A wall-climbing toy car needs a dark, glossy cockpit bubble on its painted body, 200,000 a year. It sits on a flat teardrop seat that tilts up 8 degrees toward the tail. Along the seat, from a datum over the fan's axis, the flat runs from 48.7 mm ahead to 26.4 mm behind and is 25.6 mm wide at most; the body's tail rises 26.1 mm behind. An opening in the seat, 20 mm wide, lets two motor leads rise 3 mm above it near the datum. Two tapered holes on the centreline, 46.5 mm ahead and 23.7 mm behind, go through the body's 0.9 mm skin and narrow from 1.8 mm at the mouth to 1.5 mm. The car's height limit leaves 7.1 mm above the seat's rear end. It must stay on when the car falls from a ceiling.

The piece is all appearance, so I mould it in black ABS from a polished tool: the gloss comes without paint, and ABS takes cement. A low frame, 25 mm wide and 74.3 mm long, stays a few tenths inside the edge of the seat. It steps in over a height of 1.6 mm, and the bubble rises from it to 8.5 mm above the seat. Its top lies ahead of the seat's rear end, where the seat is lower, and so stands only 5.5 mm above that end, within the 7.1 mm allowed. The frame's rear end is squared off.

The bubble is hollow with a 0.9 mm skin, which saves mass and clears the motor's leads. Outside the opening, a flat land about 2.5 mm wide remains at the widest place for the cement. The body's paint must be kept off it, or the cement holds only the paint. Two pegs, 1.2 mm across at the tip and 1.8 mm long, stand in the tapered holes with 0.12 mm of play each way, which places the canopy well enough while the cement sets. The bubble narrows upward from the seat and the pegs downward, so a plain two-plate mould parted there releases it. The tab that squares the frame's rear end has to reach down to the seat for this. A block 1.2 mm deep would end 1.1 mm above the seat, and its two rear corners would overhang the rounded frame by about 0.5 mm, which would lock the piece in the mould. So the block is 2.5 mm deep: its sides lean outward as they go down and run into the frame, and what reaches below the seat, 0.2 mm, is cut off level with it.

CAD program (build123d, mm):

```python
"""Canopy, drawn with its seat level at z = 0. The origin is the datum over the fan's axis, and the nose points to -y."""

import math
from build123d import *

SKIN = 0.9
DRAFT = 0.6  # degrees
TEARDROP = [(0, 0, 0), (0, 0.7, -1), (0.3, 0.48, 0.7), (0.76, 2.03, -0.2), (1, 0.5, 0), (1, 0, 0)]
CANOPY_FRAME = [(0, -48.3, 26, 12.5, 0), (0.8, -47.9, 25.5, 12.1, 0), (1.6, -47, 24.3, 11.3, 0)]
CANOPY_SIDES = [(-0.5, -46.5, 23, 10.9, 0), (5, -44, 16, 9.3, 0), (10, -40, 7, 6, 0)]
CANOPY_ROOF = [(-50, 1.6), (-35, 5.2), (-18, 7.8), (0, 8.5), (14, 7.3), (26, 4.5)]
CANOPY_TAB = [(3.4, 21.8, 2.4, 15), (2.4, 24.4, 2.2, 15)]  # the squared rear end of its frame
CANOPY_CROWN = 4  # fall of the roof at the canopy's greatest width
PEGS, PEG_D, PEG_L = (-46.5, 23.7), 1.4, 1.8  # y of the pegs that place it


def both(points):
    """The points and their mirror images, as one outline."""
    return [*points, *((-x, *rest) for x, *rest in reversed(points))]


def across(y):
    """The plane across the canopy at y, square to the seat."""
    return Plane((0, y, 0), x_dir=(1, 0, 0), z_dir=(0, -1, 0))


def trimmed(solid, trims, wall=0):
    """What lies behind the trims, each moved in by wall."""
    for point, outward in trims:
        solid = solid.split(Plane(point, z_dir=outward).offset(-wall), keep=Keep.BOTTOM)
    return solid


def block(corners, depth, wall=0, trims=()):
    """A flat top whose sides lean out as they go down by depth (up, if it is negative). With wall, the room inside it."""
    points = [Vector(corner[:3]) for corner in corners]
    middle = sum(points, Vector()) / len(points)
    edges = list(zip(points, points[1:] + points[:1]))
    up = Vector(0, 0, math.copysign(1, depth))
    top = sum(((a - middle).cross(b - middle) for a, b in edges), Vector())
    sense = math.copysign(1, top.dot(up))
    faces = [(middle, top * sense), (middle - Vector(0, 0, depth), -up)]
    for (a, b), (*_, lean) in zip(edges, corners):
        fall = (b - a).cross(up).normalized() * sense * math.tan(math.radians(lean)) - up
        faces.append((a, fall.cross(b - a) * sense))
    return trimmed(Solid.make_box(300, 300, 300, Plane((-150, -150, -150))), [*faces, *trims], wall)


def on_curve(poles, share):
    """A point of a Bezier curve."""
    while len(poles) > 1:
        poles = [a + (b - a) * share for a, b in zip(poles, poles[1:])]
    return poles[0]


def inset(row, before, after, normal, wall):
    """A section's points moved in, further where the body tapers, so that the wall is even."""
    sides = []
    for k in range(len(row) - 1):
        inward = normal.cross((row[k + 1] - row[k]).normalized())
        onward = after[k] + after[k + 1] - before[k] - before[k + 1]
        sides.append((inward, wall * math.hypot(1, onward.dot(inward) / onward.dot(normal))))
    sides = [(Vector(0, 0, 1), -1), *sides, (Vector(0, 0, 1), -1)]
    moved = []
    for point, (a, p), (b, q) in zip(row, sides, sides[1:]):
        c = a.dot(b)
        moved.append(point + ((a + b) * ((p + q) / 2 / (1 + c)) if c > 0.8 else (a * (p - c * q) + b * (q - c * p)) / (1 - c * c)))
    return moved


def skin(sections, pulls=(), wall=0, trims=()):
    """A smooth body through sections: a plane, and an outline from one foot over the top to the other.
    The points numbered in pulls bend the outline toward them. With wall, the room inside it."""
    rows = [[plane.from_local_coords(point) for point in outline] for plane, outline in sections]
    corners = [k for k in range(len(rows[0])) if k not in pulls]
    spans = list(zip(corners, corners[1:]))
    if wall:
        counts = [1 if b - a == 1 else 2 * (b - a) for a, b in spans]
        rows = [[row[0], *(on_curve(row[a:b + 1], (k + 1) / n) for (a, b), n in zip(spans, counts) for k in range(n))] for row in rows]
        spans = [(sum(counts[:k]), sum(counts[:k + 1])) for k in range(len(counts))]
        rows = [inset(row, rows[max(k - 1, 0)], rows[min(k + 1, len(rows) - 1)], sections[k][0].z_dir, wall) for k, row in enumerate(rows)]

    def edge(run):
        if len(run) == 2:
            return Edge.make_line(*run)
        return Edge.make_spline(run, parameters=list(range(len(run)))) if wall else Edge.make_bezier(*run)

    wires = [Wire([*(edge(row[a:b + 1]) for a, b in spans), edge([row[-1], row[0]])]) for row in rows]
    return trimmed(Solid.make_loft(wires), trims, wall)


def teardrops(levels, wall=0, plane=Plane.XY):
    """The left half of a body through teardrop levels, reaching just past the middle. With wall, the room inside it."""
    wires = []
    for k, (height, front, rear, half, point) in enumerate(levels):
        a, b = levels[max(k - 1, 0)], levels[min(k + 1, len(levels) - 1)]
        inward = [wall * math.hypot(1, (b[i] - a[i]) / (b[0] - a[0])) for i in (1, 2, 3)]
        front, rear, half = front + 1.3 * inward[0], rear - inward[1], half - 1.15 * inward[2]
        poles = [plane.from_local_coords((half * (width + point * shift) if width else -0.1, front + (rear - front) * length, height))
                 for length, width, shift in TEARDROP]
        wires.append(Wire([Edge.make_bezier(*poles), Edge.make_line(poles[-1], poles[0])]))
    return Solid.make_loft(wires)


def rod(start, way, length, d, draft=DRAFT):
    """A round boss or core pin that is d across at its start and widens by its draft."""
    plane, grow = Plane(start, z_dir=way), length * math.tan(math.radians(draft))
    return Solid.make_cone(d / 2, d / 2 + grow, length, plane) if draft else Solid.make_cylinder(d / 2, length, plane)


def canopy_bubble(wall):
    half = CANOPY_FRAME[0][3]
    roof = [(across(y), both([(half + 1, -6), (half, z - CANOPY_CROWN), (half / 2, z + CANOPY_CROWN / 3)])) for y, z in CANOPY_ROOF]
    return teardrops(CANOPY_SIDES, wall) & skin(roof, (2, 3), wall)


with BuildPart() as canopy:
    add([teardrops(CANOPY_FRAME), canopy_bubble(0), block(both(CANOPY_TAB), 2.5)])  # the tab reaches past the seat, so that it doesn't overhang the frame
    split(bisect_by=Plane.XY)
    split(bisect_by=Plane.YZ)
    add(canopy_bubble(SKIN), mode=Mode.SUBTRACT)
    mirror(about=Plane.YZ)
    add([rod((0, y, -PEG_L), (0, 0, 1), PEG_L + 0.3, PEG_D - 0.2, 2) for y in PEGS])

result = canopy.part
```
